Each of the three links of a wafer robot's arm has a toothed belt, 10 mm wide with 3 mm pitch, that a roller must press taut; that makes 600 rollers a year. In two links the roller runs on the belt's teeth, in one on its back, and the belt must not wander off it. It turns on two 12 × 18 × 4 mm ball bearings over a fixed pin. From the belt's middle, the link's floor lies 8.5 mm below and the pin's wider head 6.9 mm above. In a crash the last link's belt may pull with 465 N. It bends by about 20° at the roller, which then carries some 160 N. The arm works in clean air, above which wafers pass.

One roller serves all three belts, because a smooth 22 mm face suits both teeth and back. It is turned from 6061 bar with a bearing seat in each end.

Flanges of 26 mm keep the belt on. They stand 11 mm apart, 0.5 mm wider than the belt on each side, and are 1 mm thick. The whole roller is 13 mm wide and stays 0.4 mm below the pin's head.

The 18 mm seats leave a 2 mm wall under the belt. They are 0.01 mm under size, so the outer rings are pressed in and can't creep. Between them the bore narrows to 16 mm, which gives each ring a 1 mm shoulder and leaves the inner rings free. With a bearing at each end, the belt pulls between them and doesn't tip the roller. At 160 N each bearing carries about 80 N.

CAD program (build123d, mm):

```python
"""Idler."""

import math
from build123d import *

EDGE = 0.3  # usual lead-in on turned edges; this part's is 0.2
PRESS = 0.01
B6701 = (12, 18, 4, 13.8)
IDLER_D = 22
IDLER_FLANGE = 26
IDLER_W = 13


def contour(z0, outside, inside=(), edge=EDGE, square=()):
    """Half section (r, z) of a turned piece from steps (diameter, up to z), anticlockwise, with a lead-in on each free edge."""
    steps = lambda rows: [(d / 2, z) for (d, top), low in zip(rows, [z0] + [t for _, t in rows]) for z in (low, top)]
    corners = steps(outside) + steps(inside or [(0, outside[-1][1])])[::-1]
    points = []
    for a, b, c in zip(corners[-1:] + corners, corners, corners[1:] + corners[:1]):
        free = (b[0] - a[0]) * (c[1] - b[1]) - (b[1] - a[1]) * (c[0] - b[0]) > 0 and b[0] > 0 and b not in square
        if free and min(math.dist(a, b), math.dist(b, c)) > 1.5 * edge:
            points += [tuple(v + (w - v) * edge / math.dist(b, end) for v, w in zip(b, end)) for end in (a, c)]
        else:
            points.append(b)
    return points


def section(points):
    with BuildSketch(Plane.XZ) as half:
        Polygon(*points, align=None)
    return half.sketch


IDLER_END = IDLER_W / 2
IDLER_PROFILE = contour(-IDLER_END, [(IDLER_FLANGE, 1 - IDLER_END), (IDLER_D, IDLER_END - 1), (IDLER_FLANGE, IDLER_END)],
                        [(B6701[1] - PRESS, B6701[2] - IDLER_END), (B6701[1] - 2, IDLER_END - B6701[2]), (B6701[1] - PRESS, IDLER_END)], 0.2)
profile = IDLER_PROFILE

with BuildPart() as piece:
    revolve(section(profile), axis=Axis.Z)

result = piece.part
```
